- Turns an angle sensor with a servo's output gear. Any lost motion here is steering error.
- Datum: the mouth of a pocket in the gear's underside, z upward into the gear; all in mm.
- The pocket is a round-ended slot, 5.0 × 3.6, with its floor at z 2.2.
- The sensor's shaft is Ø3 with two flats 1.6 apart, from a shoulder at z 0 to its tip at z 2.0. It enters from below during assembly.
- Downward force on the gear must never reach that shoulder.
- The load is only the sensor's own friction, over 180° of travel.
- Some grease from the gears may reach it.
- 5,000 a year.

Both joints have to be free of play, yet go together by hand, and the torque is tiny. An elastic plastic suits that better than metal. Acetal is stiff enough, unharmed by grease, and moulds the whole shape in one shot.

The outside is 5.08 × 3.68 mm, a press of 0.08 mm in the pocket, with a chamfer on the leading edge. The height is 1.8 mm. Seated on the pocket's floor, the coupling stays 0.4 mm above the sensor's shoulder, so a push on the gear doesn't pass through it.

The slot is 3.2 × 1.8 mm, loose on the shaft. Four small ribs do the gripping: they stand 1.51 mm apart as moulded, and the press in the pocket pushes each side wall in by about 0.04 mm, which brings them to about 1.43 mm. Across the 1.6 mm flats each is then crushed by about 0.085 mm, while the slot, now about 1.72 mm wide, still clears the flats. That takes up tolerance with little force, where a tight slot would not. Each rib tapers over its first 0.5 mm to lead the shaft in. The walls are an even 0.94 mm at the sides and ends.

The model, in CadQuery:

```python
"""Sensor coupling. Pressed to the floor of the gear's keyed pocket, clear of the sensor shaft's shoulder; four ribs grip that shaft's flats without play. z = 0 is the coupling's lower face, 0.4 above the pocket's mouth."""

import cadquery as cq

EDGE = 0.2
POT_SHAFT_D = 3
POT_FLATS = 1.6
KEY_L, KEY_W, KEY_H, KEY_PRESS, SLOT_PLAY = 5, 3.6, 2.2, 0.08, 0.2
COUPLING_GAP = 0.4  # over the sensor shaft's shoulder, so that a push on the gear doesn't reach it
RIB_R, RIB_CRUSH, RIB_LEAD, RIB_PITCH = 0.3, 0.045, 0.5, 1.7  # the crush is as moulded; the press in the pocket adds about 0.04
COUPLING_H = KEY_H - COUPLING_GAP

blade = (
    cq.Workplane("XY")
    .circle((POT_SHAFT_D + SLOT_PLAY) / 2)
    .extrude(COUPLING_H)
    .intersect(
        cq.Workplane("XY")
        .rect(2 * POT_SHAFT_D, POT_FLATS + SLOT_PLAY)
        .extrude(COUPLING_H)
    )
)

rib = (
    cq.Workplane("XZ")
    .polyline([(0, 0), (RIB_R / 3, 0), (RIB_R, RIB_LEAD), (RIB_R, COUPLING_H), (0, COUPLING_H)])
    .close()
    .revolve(360, (0, 0), (0, 1))
    .val()
)
ribs = (
    cq.Workplane("XY")
    .rarray(RIB_PITCH, POT_FLATS + 2 * (RIB_R - RIB_CRUSH), 2, 2)
    .eachpoint(lambda loc: rib.moved(loc))
)

coupling = (
    cq.Workplane("XY")
    .slot2D(KEY_L + KEY_PRESS, KEY_W + KEY_PRESS)
    .extrude(COUPLING_H)
    .faces(">Z")
    .chamfer(EDGE)
    .cut(blade)
    .union(ribs)
)

result = coupling
```
